On each side of a small toy robot, a gear train runs between two upright plates under the chassis. This is the outer one. Take the face toward the gears as z = 0, z outward; y is measured from the chassis toward the floor and x along the robot.

It carries the outer end of the wheel axle at x = 0, y = 21, in a brass eyelet 3.7 across and 4.5 long with a 5.6 flange on the gear side. Two idler gears turn on 2 mm pins, 2.7 long, at x = ±15.3, y = 23.7.

The chassis offers 1.7 holes at x = ±13.5, z = 5, and a low stop against the gear-side face. The wheel's hub begins at z = 12.6, and the floor is at y = 38.

If a child leans on the robot, the eyelet is pushed toward the chassis with 57 N. Each idler pin adds about 6 N. Yearly need: 60,000.

The load runs from the eyelet straight up into the chassis, so a flat upright 2 mm thick is enough, in moulded ABS. It is 37.6 mm wide, to take both idler holes with material round them, and ends just below those holes.

The eyelet is longer than the plate is thick. A boss 5.7 mm across and 3.3 mm long therefore stands on the outside and supports it over its full length. The idler holes are 2.2 mm, which lets the pins run freely.

Two feet point outward, away from the gears, so a screwdriver reaches them. Each is 2.1 mm thick with a 2.4 mm hole for a 2.2 mm screw. The mould opens along the axle, which forms boss and holes directly. The soles and screw holes of the feet lie across that direction and need a slide.

CAD program (FreeCAD, mm):

```python
"""Outer plate."""

from math import cos, radians, sin, tan
import FreeCAD as App
import Part
from FreeCAD import Vector


def polar(start, length, angle):
    return start[0] + length * cos(radians(angle)), start[1] + length * sin(radians(angle))


DRAFT = 0.6
LEAD = 0.3                                   # lead-in of bores and pins
CLEAR = 2.4
MODULE = 0.5
Z_PINION = 8
Z_WHEEL = 44
Z_SMALL = 18
Z_STEP_SMALL = 10
SHIFT, CLOSE_UP = {Z_PINION: 0.3, Z_STEP_SMALL: 0.4}, 0.05   # small pinions mesh a little closer, as their bores' play opens them


def centres(a, b, module=MODULE):
    """Between a gear of a teeth and a larger one; b = 0 gives a rack's pitch line."""
    return module * ((a + b) / 2 + SHIFT.get(a, 0)) - (CLOSE_UP if a in SHIFT else 0)


AXLE_H = 21
IDLER_RISE = 10                              # degrees, from the wheel axle to the idler gears
IDLER_Y, IDLER_H = polar((0, AXLE_H), centres(Z_SMALL, Z_WHEEL), IDLER_RISE)
PLATE_T = 2
PLATE_HALF = 18.8
BEARING_D = 5.7
OUTER_BOSS_L = 3.3
FOOT_T = 2.1
FOOT_L = 6.3
FOOT_SCREW = 3
OUTER_FOOT_Y = 13.5
EYELET_D = 3.7
BLUE_PIN_D = 2


def outline(*corners):
    """A polygon; a third number rounds that corner."""
    points = [Vector(c[0], c[1], 0) for c in corners]
    ends, arcs = [], []
    for i, corner in enumerate(corners):
        p = points[i]
        if len(corner) == 2:
            ends.append((p, p))
            arcs.append(None)
            continue
        radius = corner[2]
        u = (points[i - 1] - p).normalize()
        v = (points[(i + 1) % len(points)] - p).normalize()
        half = u.getAngle(v) / 2
        start, end = p + u * (radius / tan(half)), p + v * (radius / tan(half))
        middle = p + (u + v).normalize() * (radius / sin(half) - radius)
        ends.append((start, end))
        arcs.append(Part.Arc(start, middle, end).toShape())
    edges = []
    for i, arc in enumerate(arcs):
        if arc:
            edges.append(arc)
        edges.append(Part.LineSegment(ends[i][1], ends[(i + 1) % len(ends)][0]).toShape())
    return Part.Face(Part.Wire(edges))


def both_sides(*corners):
    """An outline from its right half, listed toward +y."""
    return outline(*corners, *[(-c[0], *c[1:]) for c in reversed(corners) if c[0]])


def bore(x, y, d, z0, z1, lead=LEAD):
    """A hole from its chamfered mouth at z0 up to z1."""
    mouth = Part.makeCone(d / 2 + lead, d / 2, lead, Vector(x, y, z0))
    return mouth.fuse(Part.makeCylinder(d / 2, z1 - z0, Vector(x, y, z0)))


def foot_hole(x, face):
    return Part.makeCylinder(CLEAR / 2, FOOT_T + 0.4, Vector(x, -0.1, face + FOOT_SCREW), Vector(0, 1, 0))


def foot_plan(x, root, tip, half):
    toe = min(3.9, half - 0.8)
    plan = outline((x - half, root), (x + half, root), (x + toe, tip, toe + 0.2), (x - toe, tip, toe + 0.2))
    return plan.rotated(Vector(0, 0, 0), Vector(1, 0, 0), 90)


def foot(x, face, half):
    """A rounded foot with its screw hole, standing out from a face along z."""
    root, tip = face - 0.5, face + FOOT_L
    thick = FOOT_T + 0.1
    block = foot_plan(x, root, tip, half).extrude(Vector(0, thick, 0))
    rim = [e for e in block.Edges
           if e.CenterOfMass.y > thick - 0.01 and e.CenterOfMass.z > root + 0.01]
    block = block.makeChamfer(0.6, rim)
    # the upper face slopes by the draft and has its nominal height near the screw
    top = FOOT_T + (FOOT_SCREW + 0.5) * tan(radians(DRAFT))
    end = tip + 1
    wedge = Part.Face(Part.makePolygon([
        Vector(x - 10, -5, root),
        Vector(x - 10, top, root),
        Vector(x - 10, top - (end - root) * tan(radians(DRAFT)), end),
        Vector(x - 10, -5, end),
        Vector(x - 10, -5, root),
    ])).extrude(Vector(20, 0, 0))
    return block.common(wedge).cut(foot_hole(x, face))


def boss(face, length):
    """The drafted boss of an eyelet, with a rounded end."""
    shape = Part.makeCone(BEARING_D / 2, BEARING_D / 2 - length * tan(radians(DRAFT)), length,
                          Vector(0, AXLE_H, face))
    return shape.makeFillet(0.3, [e for e in shape.Edges if e.CenterOfMass.z > face + length - 0.01])


def make_outer_plate():
    plate = both_sides((PLATE_HALF, 0), (PLATE_HALF, IDLER_H + 3.2, 3), (0, AXLE_H + 3.3, 20))
    part = plate.extrude(Vector(0, 0, PLATE_T))
    added = [boss(PLATE_T, OUTER_BOSS_L)]
    # a push fit: the gear beside it keeps the flange in
    holes = [bore(0, AXLE_H, EYELET_D + 0.04, 0, PLATE_T + OUTER_BOSS_L, 0.15)]
    for side in (1, -1):
        added.append(foot(side * OUTER_FOOT_Y, PLATE_T, PLATE_HALF - OUTER_FOOT_Y - 0.1))
        holes.append(bore(side * IDLER_Y, IDLER_H, BLUE_PIN_D + 0.2, 0, PLATE_T))
    part = part.multiFuse(added).removeSplitter()
    for hole in holes:
        part = part.cut(hole)
    return part.removeSplitter()


result = make_outer_plate()
Part.show(result)
```
